A hollow motor shaft needs its rear bearing held in a joint housing. Datum z = 0 is the housing's seat, with the motor below.

- Housing: 76 mm bore below the seat, 86.6 mm room above it; four M2.5 screws on 81 mm at 30°, 150°, 210° and 330°.
- Bearing: 24 × 15 × 5 mm, top at z = 0. A ring, 35 mm across and 2 mm thick, with three M2 threads on 30 mm, clamps it from below.
- Motor: winding ends at z = -3, the 44 mm rotor at z = -8.
- Brake cover: 64 mm bore, seats at z = 2.5, held by the same M2.5 screws.
- Brake hub: 31 mm across, turns at z = 2.0 and above; its 17.5 mm neck reaches down to the bearing.
- Wires pass at 0° (12 mm wide, outside radius 35) and 240° (9 mm wide, outside radius 33).

The shaft is preloaded axially with 28 N and turns at 3,600 rpm. 1,800 a year.

Loads are small; concentricity and height matter. The flange is turned from 6061-T6, then milled and drilled.

Two spigots do the centring: 75.98 mm in the housing, 2 mm long, and 63.98 mm for the brake cover, 1.5 mm high. Between them lies a 2.5 mm rim.

The bearing seat is 23.99 mm for a light press. The bearing stops against a lip with a 21 mm hole, which passes the hub's neck. The clamping ring must bear on the bearing and not on the flange. A normal-class bearing may be 0.12 mm under its 5 mm width, and with a seat only 0.05 mm shorter than that width it would lie 0.07 mm loose under the ring. So the seat ends at z = -4.8, and even the narrowest bearing stands 0.08 mm proud. With that ring the stack reaches z = -7, 1 mm clear of the rotor.

The floor under the brake hub is at z = 1.5, only 0.5 mm below it, so the ring's three screws are countersunk.

Two round-ended notches in the rim pass the wires.

The model, in build123d:

```python
"""Large rear flange."""

import math
from collections import namedtuple
from dataclasses import dataclass
from build123d import *

EFFICIENCY, AMPERE_TORQUE = 0.7, 16.5       # of a reducer; N m at the joint, before losses, for each ampere in a winding that turns the joint at 180 degrees per second on 48 V
FLANGE_T = 6                # coupling flange at the joint's output, not this part, and the recess that takes it
GAP = 11.5
FIT = 0.04
CLEAR = {2: 2.4, 2.5: 2.9, 3: 3.4, 4: 4.5, 5: 5.5, 6: 6.6, 8: 9}
PITCH = {2: 0.4, 2.5: 0.45, 3: 0.5, 4: 0.7, 5: 0.8, 6: 1, 8: 1.25, 10: 1, 14: 0.75, 15: 1, 20: 1.5}   # fine from M10: sockets and shaft nuts
DRILL_POINT = 140


@dataclass(eq=False)
class Module:
    """A joint: origin where barrel and branch cross, +z toward the cap, +x along the branch."""
    name: str
    d: float            # housing, at its output end
    front: float        # to the housing's output edge
    branch: float       # to the end of the branch
    rim: float          # to the middle of the slanted rim
    deck: float         # seat of the rear bearing flange
    screw: float        # coupling screws
    screw_circle: float
    post_r: float       # cap standoffs
    gear: int           # strain wave size: its pitch circle in tenths of an inch
    ratio: int
    gear_l: float       # short cup and crossed roller bearing together
    race: float         # width of that bearing
    hub: float          # output hub
    hub_screw: float
    hub_screws: int
    hub_circle: float
    gear_screws: int
    rotor_d: float
    rotor_bore: float
    brake_room: float
    spring_turns: int   # nested in the brake's wave spring
    nipple: float       # bore of the sleeve round the bus wires, a tenth over their bundle
    tube_d: float       # the arm tube that couples to this size
    tube_gap: float
    tube_collar: float
    motor_torque: float     # N m without end
    gear_torques: tuple     # N m of a short-cup gear set of this size: for its life at 2000 rpm, its limit without end, repeated peak

    def __post_init__(self):
        self.barrel, self.bead, self.branch_d, self.skirt = self.d + 1.4, self.d + 3.4, self.d - 1, self.d - 3.3
        self.mouth, self.bore, self.stator, self.pilot = self.d - 3, self.d - 6, self.d - 16, self.d - 20
        self.gear_circle, self.cover_circle = self.d - 12, self.d - 11
        self.seat = self.branch - FLANGE_T
        self.face = -self.front - GAP - FLANGE_T
        self.gear_front, self.pitch = self.face + HUB_L + 2, self.gear * 2.54
        self.gear_pilot = round(self.pitch + 6.5)
        self.shoulder = self.gear_front + self.gear_l + FRONT_FLANGE_T
        self.stack = (self.shoulder + 12, self.deck - 8)
        self.top = self.deck + COVER_TOP + POST_L + CAP_WALL + CAP_RECESS
        self.board_d = self.d - 8
        self.amps = round(self.motor_torque * self.ratio / AMPERE_TORQUE, 1)
        self.rated, self.peak = min(round(self.motor_torque * self.ratio * EFFICIENCY), self.gear_torques[1]), self.gear_torques[2]


WIRE_WAY = 12
LEAD_WAY = 9
MOTOR_LEAD_ANGLE = 240
CAP_WALL = 2
CAP_RECESS = 3
POST_L = 30
FRONT_FLANGE_T, REAR_FLANGE_T, SPIGOT_L, HUB_L = 3, 2.5, 1.5, 12
BEARING_D = 24
BEARING_W = 5
FIXED_SEAT = BEARING_D - 0.01
RETAINER_D = 35
RETAINER_CIRCLE = 30
SEAL_D = 21
COVER_TOP = 12
COVER_ANGLES = (30, 150, 210, 330)
LARGE = Module("Large", d=92, front=52.5, branch=57, rim=38.5, deck=20, screw=4, screw_circle=74, post_r=38, gear=25, ratio=120, gear_l=29, race=11, hub=60, hub_screw=5, hub_screws=8,
               hub_circle=46, gear_screws=12, rotor_d=44, rotor_bore=30, brake_room=64, spring_turns=3, nipple=4.7, tube_d=70, tube_gap=8, tube_collar=1.5, motor_torque=0.9, gear_torques=(47, 75, 117))


def polar(r, angle):
    return r * math.cos(math.radians(angle)), r * math.sin(math.radians(angle))


def tan(angle):
    return math.tan(math.radians(angle))


def on_circle(r, angles):
    return [polar(r, a) for a in angles]


def evenly(count, first=0):
    return [first + 360 * k / count for k in range(count)]


def top_at(z):
    return Plane.XY.offset(z)


def contour(*corners):
    """A turned contour as (diameter, z), z rising; a third value chamfers that corner. At the two ends a negative one opens a bore."""
    points = []
    for k, (d, z, *edge) in enumerate(corners):
        if not edge:
            points.append((d, z))
        elif k == 0:
            points += [(d - 2 * edge[0], z), (d, z + abs(edge[0]))]
        elif k == len(corners) - 1:
            points += [(d, z - abs(edge[0])), (d - 2 * edge[0], z)]
        else:
            for other in (corners[k - 1], corners[k + 1]):
                share = edge[0] / math.hypot((other[0] - d) / 2, other[1] - z)
                points.append((d + (other[0] - d) * share, z + (other[1] - z) * share))
    return points


def half_section(outside, inside=None, plane=Plane.XZ):
    """The section to revolve, from an outer and an inner contour."""
    inside = inside or [(0, outside[0][1]), (0, outside[-1][1])]
    with BuildSketch(plane) as section:
        Polygon(*[(d / 2, z) for d, z in [*outside, *reversed(inside)]], align=None)
    return section.sketch


def turned(outside, inside=None):
    with BuildPart() as piece:
        revolve(half_section(outside, inside), Axis.Z)
    return piece.part


Holes = namedtuple("Holes", "name kind face spots d depth")


def pilot(holes):
    """Diameter and full depth of the drill that goes before a tap or reamer."""
    if "tap" in holes.kind:
        return holes.d - PITCH[holes.d], holes.depth + 1.5 * PITCH[holes.d] + 0.1
    return round(holes.d - 0.2, 1), holes.depth + 0.6


def drill(table):
    """Cuts a table of holes in the part being built."""
    for holes in table:
        d, depth = holes.d, holes.depth
        if holes.kind == "sink":
            shape = [(0.2, 0.1 - d / 2), (d + 1, 0.5)]
        elif holes.kind.startswith("blind"):
            core, deep = pilot(holes)
            shape = [(0.2, -deep - core / 2 / tan(DRILL_POINT / 2)), (core, -deep), (core, -depth), (d, -depth), (d, 0)]
        else:
            shape = [(d, -depth), (d, 0)]
        cutter = turned(shape)
        with Locations(holes.face):
            with Locations(*holes.spots):
                add(cutter, mode=Mode.SUBTRACT)


def notches(z, *cuts):
    """Round-ended notches from the rim inward: (angle, width, radius at the bottom)."""
    with BuildSketch(top_at(z)) as sketch:
        for angle, width, r in cuts:
            with Locations(polar(r + 15, angle)):
                SlotOverall(30, width, rotation=angle)
    return sketch.sketch


def cover_spots(m):
    return on_circle(m.cover_circle / 2, COVER_ANGLES)


def wire_notches(m):
    return [(0, WIRE_WAY, m.stator / 2 - 3), (MOTOR_LEAD_ANGLE, LEAD_WAY, m.brake_room / 2 + 1)]


BRAKE_FLOOR = REAR_FLANGE_T - 1
RETAINER_SPOTS = on_circle(RETAINER_CIRCLE / 2, evenly(3))


def rear_flange_contours(m):
    """z = 0 lies on the deck. One spigot centres it in the stator's seat, the other the brake cover. A bearing of full width stands 0.2 mm proud and the narrowest 0.08, for the retainer to clamp."""
    hub, spigot, top = 0.2 - BEARING_W, m.brake_room - FIT / 2, REAR_FLANGE_T + SPIGOT_L
    return (contour((RETAINER_D, hub, 0.3), (RETAINER_D, -2), (m.stator - FIT / 2, -2, 0.4), (m.stator - FIT / 2, 0), (m.bore, 0, 0.3), (m.bore, REAR_FLANGE_T, 0.3), (spigot, REAR_FLANGE_T), (spigot, top, 0.3)),
            contour((FIXED_SEAT, hub, -0.4), (FIXED_SEAT, 0), (SEAL_D, 0), (SEAL_D, BRAKE_FLOOR, 0.3), (m.brake_room - 4, BRAKE_FLOOR), (m.brake_room - 4, top, -0.3)))


def rear_flange_holes(m):
    return [Holes("cover screws", "drill", top_at(REAR_FLANGE_T), cover_spots(m), CLEAR[2.5], REAR_FLANGE_T),
            Holes("retainer screws", "drill", top_at(BRAKE_FLOOR), RETAINER_SPOTS, CLEAR[2], BRAKE_FLOOR + BEARING_W),
            Holes("retainer screw heads", "sink", top_at(BRAKE_FLOOR), RETAINER_SPOTS, 4.9, 0)]


m = LARGE

with BuildPart() as flange:
    revolve(half_section(*rear_flange_contours(m)), Axis.Z)
    extrude(notches(0, *wire_notches(m)), 2 * REAR_FLANGE_T, both=True, mode=Mode.SUBTRACT)
    drill(rear_flange_holes(m))

result = flange.part
```
